An underwater lamp has a glass disc, 28 mm across and 5 mm thick, which lies 3 mm deep in the lamp's body on an O-ring. This part holds it there. The datum is the body's front face, 41 mm in diameter, with four M2.5 threads on a 34 mm circle. A flat rubber gasket, 25 x 28 mm and 0.5 mm thick, lies on the glass. Depth pressure pushes the glass onto its seat, so the part only has to keep glass and O-ring pressed down near the surface, without a hard contact on the glass, and let the light out through 25 mm. Sea water, 200 pieces a year.

Glass must not carry the screws' force directly. The glass stands 2 mm proud of the body, and the gasket should be squeezed by a fifth, to 0.4 mm. A recess 2.4 mm deep does exactly that: the bezel seats on the body, metal on metal, and the gasket's squeeze is set by the lathe and not by the torque on the screws.

The recess is 28.2 mm across, and the lip over the gasket narrows to the 25 mm light opening, with a 1 mm chamfer at its outer edge. At 4 mm total thickness the lip is 1.6 mm thick, enough for a rubber gasket's force.

The outside follows the body's 41 mm. Four 2.9 mm holes fit between recess and edge, with 1.45 mm of metal on the inside and 2 mm on the outside. It is a simple turned ring of 6061, drilled afterwards.

The model, in FreeCAD:

```python
"""Lamp bezel."""

from math import cos, radians, sin

import FreeCAD as App
import Part
from FreeCAD import Vector

CLEAR = {2.5: 2.9, 3: 3.4, 4: 4.5, 5: 5.5, 6: 6.6}
SQUEEZE = 0.2
BEZEL_D, BEZEL_T, BEZEL_BORE, BEZEL_PCD = 41, 4, 25, 34
WINDOW, WINDOW_SEAT, GASKET_T = (28, 5), 3, 0.5


def section(points):
    """Half the section of a turned piece, as (radius, z)."""
    corners = [Vector(r, 0, z) for r, z in points]
    return Part.Face(Part.makePolygon(corners + corners[:1]))


def polar(radius, count, start=0, centre=(0, 0)):
    turns = [radians(start + 360 * k / count) for k in range(count)]
    return [(centre[0] + radius * cos(t), centre[1] + radius * sin(t)) for t in turns]


BEZEL_SCREWS = polar(BEZEL_PCD / 2, 4, 45)
BEZEL_OUTSIDE = [(BEZEL_D / 2 - 0.3, BEZEL_T), (BEZEL_D / 2, BEZEL_T - 0.3), (BEZEL_D / 2, 0)]
WINDOW_FACE = WINDOW[1] - WINDOW_SEAT
RECESS = WINDOW_FACE + GASKET_T * (1 - SQUEEZE)  # the bezel seats on the body, and presses the glass down through its gasket
BEZEL_INSIDE = [(BEZEL_BORE / 2 + 1, BEZEL_T), (BEZEL_BORE / 2, BEZEL_T - 1), (BEZEL_BORE / 2, RECESS), (WINDOW[0] / 2 + 0.1, RECESS), (WINDOW[0] / 2 + 0.1, 0)]

bezel = section(BEZEL_OUTSIDE + BEZEL_INSIDE[::-1]).revolve(Vector(0, 0, 0), Vector(0, 0, 1), 360)
for x, y in BEZEL_SCREWS:
    bezel = bezel.cut(Part.makeCylinder(CLEAR[2.5] / 2, BEZEL_T + 2, Vector(x, y, -1)))

result = bezel
Part.show(result)
```
